- A curved guard under a scrubber's brush deck. It holds a rubber skirt round the front and outer side of one brush.
- Heights are from the floor with new brushes; radii are from the brush axis.
- Deck plate above: underside at 73, edge at radius 123, stainless.
- Skirt: seats on the guard's outside at radius 123, held by four M4 screws at height 57, at 28° and 84° to each side of the middle.
- Brush: radius 114, its solid edge up to 36 high; it drops out downward.
- It must cover at least half the circle and leave the rear open for the water.
- Assume a 100 N tug when the skirt catches on a sill.
- Wet with detergent all day.
- Two per machine, 4,000 a year.

The guard is a plain strip of 4 mm stainless 304, laser cut flat, rolled to an inner radius of 119 mm, and passivated after welding under the deck plate. Its outside lies flush with the plate's edge, and its inside stays 5 mm clear of the brush.

It spans 186°, just over half the circle. That leaves 9° beyond each end screw, about 19 mm.

The strip reaches from the plate down to 43 mm. It ends 7 mm above the brush's solid edge and leaves 14 mm of metal below the screws' centres.

The 4 mm thickness takes M4 threads directly, so no nuts stand inside where the brush turns. Any one M4 screw would hold the 100 N tug alone. Holes placed evenly about the middle let one piece serve either brush.

CAD program (build123d, mm):

```python
"""Deck rim."""

import math
from build123d import *

HIGH = (Align.CENTER, Align.CENTER, Align.MAX)
CUT = Mode.SUBTRACT


def facing(origin, turn=0, lean=0):
    """An upright plane that looks toward -y, then is turned toward +x and leans back; its y points up."""
    t, l = math.radians(turn), math.radians(lean)
    return Plane(origin, x_dir=(math.cos(t), math.sin(t), 0), z_dir=(math.sin(t) * math.cos(l), -math.cos(t) * math.cos(l), math.sin(l)))


DECK_Z = 73
DECK_R = 123
SKIRT_ARC = 186
SKIRT_ANGLES = (-84, -28, 28, 84)
SKIRT_SCREW_Z = 57
DECK_RIM = (DECK_R - 4, 4, 43, DECK_Z, SKIRT_ARC, SKIRT_ANGLES, 4, SKIRT_SCREW_Z)


def ring(points, place):
    """A closed wire with round corners; place(u, v) says where a point of the outline lies."""
    corners, turns, edges = [Vector(u, v) for u, v, _ in points], [], []
    for k, (here, (_, _, r)) in enumerate(zip(corners, points)):
        a, b = (corners[k - 1] - here).normalized(), (corners[(k + 1) % len(corners)] - here).normalized()
        half = math.radians(a.get_angle(b)) / 2
        turns.append([here + a * (r / math.tan(half)), here + (a + b).normalized() * (r / math.sin(half) - r), here + b * (r / math.tan(half))] if r else [here])
    for turn, following in zip(turns, turns[1:] + turns[:1]):
        if len(turn) > 1:
            edges.append(Edge.make_three_point_arc(*(place(p.X, p.Y) for p in turn)))
        run = [Vector(place(p.X, p.Y)) for p in (turn[-1] + (following[0] - turn[-1]) * (k / 8) for k in range(9))]
        if (run[8] - run[0]).length > 1e-4:
            straight = (run[4] - (run[0] + run[8]) / 2).length < 0.01
            edges.append(Edge.make_line(run[0], run[8]) if straight else Edge.make_spline(run, parameters=list(range(9))))
    return Wire(edges)


def on(plane, height=0):
    return lambda u, v: plane.from_local_coords((u, v, height))


def sketch(points, plane=Plane.XY, height=0):
    """An outline as a face that looks along the plane's normal."""
    face = Face(ring(points, on(plane, height)))
    return face if face.normal_at().dot(plane.z_dir) > 0 else -face


def bore(planes, points, d, depth=None, above=0):
    """Holes into one plane or several: to a depth, or through a wall that lies there."""
    depth, above = (depth, above) if depth else (11, 7)
    with Locations([plane.location * Pos(u, v, above) for plane in (planes if isinstance(planes, list) else [planes]) for u, v in points]):
        Cylinder(d / 2, depth + above, align=HIGH, mode=CUT)


def spin(points, arc=360, mode=Mode.ADD):
    """Revolves (radius, z) or (radius, z, corner radius) about z, evenly to each side of +x."""
    revolve(sketch([(*p, 0)[:3] for p in points], Plane.XZ).rotate(Axis.Z, -arc / 2 * (arc < 360)), Axis.Z, arc, mode=mode)


def radial(radius, angles, z):
    """Planes that look outward from the z axis."""
    return [facing((radius * math.cos(math.radians(a)), radius * math.sin(math.radians(a)), z), a + 90) for a in angles]


def rolled(inner, t, low, high, arc, angles, hole, z):
    """A strip rolled about z, with a row of holes."""
    with BuildPart() as strip:
        spin([(inner, low), (inner + t, low), (inner + t, high), (inner, high)], arc)
        bore(radial(inner + t, angles, z), [(0, 0)], hole)
    return strip.part


result = rolled(*DECK_RIM)
```
